Every robot we deliver must show its ratings and serial number on the front of its body.

1. The text and symbols fill a field of 85 × 32 mm.
2. The plate sits on a flat, brushed stainless steel cover. The free area is 170 mm wide and 200 mm high.
3. The cover is thin sheet with moving parts behind it. It may not be drilled for the plate, and nothing may reach through.
4. Clean-room staff wipe the front with solvent and gloved hands. No edge may catch a wipe or cut a glove, and the surface must not shed.
5. There is no mechanical load.
6. One per robot, 200 a year.

With no holes allowed, the plate is glued, so it should be light and lie flat. I choose aluminium 5052 sheet, 0.5 mm thick. It is laser-cut, brushed satin and anodised, which gives a hard surface that survives wiping.

The blank is 94 × 40 mm. That leaves a margin of 4 mm or more round the text field and fits easily in the free area.

The corners have 2 mm radii, and the front edge is broken 0.2 mm all round, so a wipe slides over it. The remaining 0.3 mm of edge stands square on the cover. The back is plain, so the whole face takes the adhesive.

A blank plate would show no ratings, so the text, symbols and serial number are laser-marked dark into the anodised face, within the 85 × 32 mm field, before the plate is glued on. The anodising is left undyed, and a short-pulse fibre laser darkens the metal under it, so the face stays smooth and wiping doesn't reach the marks. The artwork goes with the order, and each plate gets its own serial number. Ink printed on top could come off with the solvent.

CAD program (build123d, mm):

```python
"""Rating plate."""

from collections import namedtuple
from build123d import *

Thread = namedtuple("Thread", "pitch drill clear head key counterbore")
METRIC = {2.5: Thread(0.45, 2.05, 2.9, 4.5, 2, 5), 3: Thread(0.5, 2.5, 3.4, 5.5, 2.5, 6), 4: Thread(0.7, 3.3, 4.5, 7, 3, 8),
          5: Thread(0.8, 4.2, 5.5, 8.5, 4, 10), 6: Thread(1, 5, 6.6, 10, 5, 11), 8: Thread(1.25, 6.8, 9, 13, 6, 15)}
EDGE_BREAK = 0.2  # brushed onto the plate's front edge
LABEL_W = 94
LABEL_H = 40
LABEL_T = 0.5


def break_edges(edges):
    """Chamfers the given edges. It would skip small round holes, but this plate has none."""
    chamfer([edge for edge in edges if not (edge.is_closed and edge.radius < METRIC[3].clear)], EDGE_BREAK)


with BuildPart() as label:
    with BuildSketch():
        RectangleRounded(LABEL_W, LABEL_H, 2)
    extrude(amount=LABEL_T)
    break_edges(label.faces().sort_by(Axis.Z)[-1].edges())

# The text, symbols and serial number have no depth: they are laser-marked into the anodised front, in the middle 85 x 32
result = label.part
```
